- Rear side wall of the lower half of a hammer mill's chamber. A hinged hood closes the upper half.
- Datum: shaft axis, x toward the motor, z up.
- The floor's outer face follows radius 355 from x 355 down through 70°, then falls at 20° to x -452, z -542. The end wall's outer face runs down x -355 to z -238, then out to x -452, z -284. Floor and end wall fit between the side walls.
- The hood's wall meets this one at z 0. It has a half-round air opening of radius 52 about the shaft, which is 60 thick. A perforated guard on the deck covers opening and shaft, from 6 outside this wall to 3 short of the bearing housing.
- The complete rotor is lowered in from above.
- Outside: deck plate at z -91 to -85, ribs at x ±202, and a hinge lug near x -355. A 0.9 kN gas spring acts 447 from the far lug, with 290 between lugs: 0.9 x 447/290 = 1.4 kN.
- Inside: a screen ledge, radius 320 to 350.5.
- Sawdust, indoors; 300 a year.

This wall is the chamber's cross-section cut out of plate: 6 mm S235, about 807 x 542, by laser. Its edge follows the outer faces of floor and end wall. Both are set between the side walls and welded along that edge, so the outline also serves as their jig.

The top edge lies on the shaft's axis. The shaft can then drop straight into a half-round notch, and the rotor goes in and comes out with its shaft fitted. A closed hole would mean threading the shaft through the wall.

The notch has a radius of 52. With the hood's half it leaves a ring 22 wide round the shaft, or 57 cm² for air to enter. Fingers fit through a gap of 22, so the mill may run only with the perforated guard in place.

The hinge lug's 1.4 kN acts in the plane of the plate, where it is stiffest. Deck and ribs hold the wall against bending sideways, so it needs no folds or stiffeners of its own.

CAD program (OpenSCAD, mm):

```openscad
// Casing back, lying flat: the shaft's axis is z, x points to the motor, and y is up.
// The outer face lies on z = 0.

$fn = 360;

PLATE_T = 6;
SHELL_T = 4;
CASE_R = 355;
AIR_HOLE_D = 104;
FLOOR_ANGLE = 20;
ROOF_ANGLE = 25;
OUTLET_X = -452;
OUTLET_H = 250;
OUTLET_LOW = OUTLET_X * tan(FLOOR_ANGLE) - CASE_R / cos(FLOOR_ANGLE);
OUTLET_HIGH = OUTLET_LOW + OUTLET_H + SHELL_T / cos(FLOOR_ANGLE) + SHELL_T / cos(ROOF_ANGLE);
ROOF_KNEE = OUTLET_HIGH - (OUTLET_X + CASE_R) * tan(ROOF_ANGLE);

function polar(r, angle) = [r * cos(angle), r * sin(angle)];

module casing_outline() {
    arc_steps = ceil($fn * (90 - FLOOR_ANGLE) / 360);
    difference() {
        polygon(concat(
            [
                [CASE_R, 0],
                [-CASE_R, 0],
                [-CASE_R, ROOF_KNEE],
                [OUTLET_X, OUTLET_HIGH],
                [OUTLET_X, OUTLET_LOW]
            ],
            // from the foot of the sloping floor round to the right-hand end
            [for (i = [0 : arc_steps - 1])
                polar(CASE_R, (FLOOR_ANGLE - 90) * (1 - i / arc_steps))]
        ));
        circle(d = AIR_HOLE_D);
    }
}

linear_extrude(PLATE_T) casing_outline();
```
